- Supports the rear edge of a utility vehicle's floor and carries its two mud guards.
- Datum: the vehicle's centre line and the top of its two main rails, which are 40 mm wide and centred 115 mm to each side.
- The floor is 2 mm steel sheet, 1,236 mm wide, with its underside 40 mm above the rails.
- The guards are plastic sheets on the rear side, with 6 mm holes 360 and 580 mm from the centre, 20 mm below the floor's underside.
- Nothing else holds the outer ends.
- Loads: a 37 kg battery on each side, 335 mm out, of which about 20 kg rests here; bumps of 2 g. A fitter may also step on an outer end with 900 N.
- Mud and water. One per vehicle, 20 a year.

The beam crosses both rails and overhangs them by 490 mm a side, so the fitter's foot decides it: 900 N × 490 mm = 441 N·m at the rail. A 40 × 40 × 2 mm tube has a section modulus of about 3,500 mm³ and sees 125 MPa. In S355 that leaves ample margin. The battery adds only 390 N × 200 mm = 78 N·m in a bump.

The 40 mm height fills the gap between rails and floor, so both can be welded straight to it. At 1,250 mm the beam stands 7 mm past the floor at each end.

Four 4 mm holes in the rear wall take 4.8 mm tapping screws for the guards. No nuts are needed inside the tube. It is sawn square, and the holes are drilled in a jig.

Open ends would let in mud and water, which rust the 2 mm walls from inside, where paint hardly reaches. So a plastic plug for 40 × 40 × 2 mm tube closes each end. It is pushed in after painting, in a bead of sealant, as its ribs alone don't keep water out. Add two per vehicle, 40 a year, to the parts list before the beam is made.

The model, in build123d:

```python
"""Tail beam. Places are given in the vehicle: x to the right of its centre line, y forward, z up from the ground, with the top of the rails at 300.
The result lies along z about its own middle, with x forward and y up."""

import math
from collections import namedtuple
from build123d import *

X, Y, Z = Vector(1, 0, 0), Vector(0, 1, 0), Vector(0, 0, 1)
BOTH = (-1, 1)
CUT = Mode.SUBTRACT
Member = namedtuple("Member", "size start end across cuts", defaults=[None, (None, None)])
FLOOR_Z = 340
SILL_X = 650
TAIL_Y = 480


def across_vehicle(size, half, y, z):
    return Member(size, (-half, y, z), (half, y, z))


TAIL_BEAM = across_vehicle((40, 40, 2), SILL_X - 25, TAIL_Y, FLOOR_Z - 20)  # a bought plug closes each end after painting
GUARD_SCREW_X = (360, 580)


def at(origin=(0, 0, 0), z=Z, x=None):
    """The place whose z axis, and as nearly as it can its x axis, point these ways."""
    z = Vector(z).normalized()
    x = Vector(x) if x is not None else Y if abs(z.X) > 0.9 else X
    return Location(Plane(origin, x_dir=x - z * x.dot(z), z_dir=z))


def spot(place, point):
    return Vector(point).transform(Matrix(place.wrapped.Transformation()))


def heading(place, way=Z):
    return spot(place, way) - place.position


def boss(d, points, way, length, mode=Mode.ADD):
    with Locations(*[at(p, way) for p in points]):
        Cylinder(d / 2, length, align=(Align.CENTER, Align.CENTER, Align.MIN), mode=mode)


def holes(d, points, way, depth):
    boss(d, points, way, depth, CUT)


def seat_of(member):
    start, end = Vector(member.start), Vector(member.end)
    return at((start + end) / 2, end - start, member.across)


def stock_section(size):
    with BuildSketch() as section:
        if len(size) == 3:
            w, h, wall = size
            RectangleRounded(w, h, 1.5 * wall)
            RectangleRounded(w - 2 * wall, h - 2 * wall, wall / 2, mode=CUT)
        else:
            Circle(size[0] / 2)
            if len(size) == 2:
                Circle(size[0] / 2 - size[1], mode=CUT)
    return section.sketch


def sawn(member, *hole_sets):
    """The member along z about its middle. Sets of holes (d, places, way, depth) are given where the member sits."""
    back, half = seat_of(member).inverse(), (Vector(member.end) - Vector(member.start)).length / 2
    with BuildPart() as piece:
        extrude(stock_section(member.size), half + 60 * any(c is not None for c in member.cuts), both=True)
        for end, cut in zip(BOTH, member.cuts):
            if cut is not None:
                normal = heading(back, cut)
                split(bisect_by=Plane((0, 0, end * half), z_dir=normal * -end * math.copysign(1, normal.Z)))
        for d, places, way, depth in hole_sets:
            holes(d, [spot(back, p) for p in places], heading(back, way), depth)
    return piece.part


result = sawn(TAIL_BEAM, (4, [(s * x, TAIL_Y, FLOOR_Z - 20) for s in BOTH for x in GUARD_SCREW_X], -Y, 20))
```
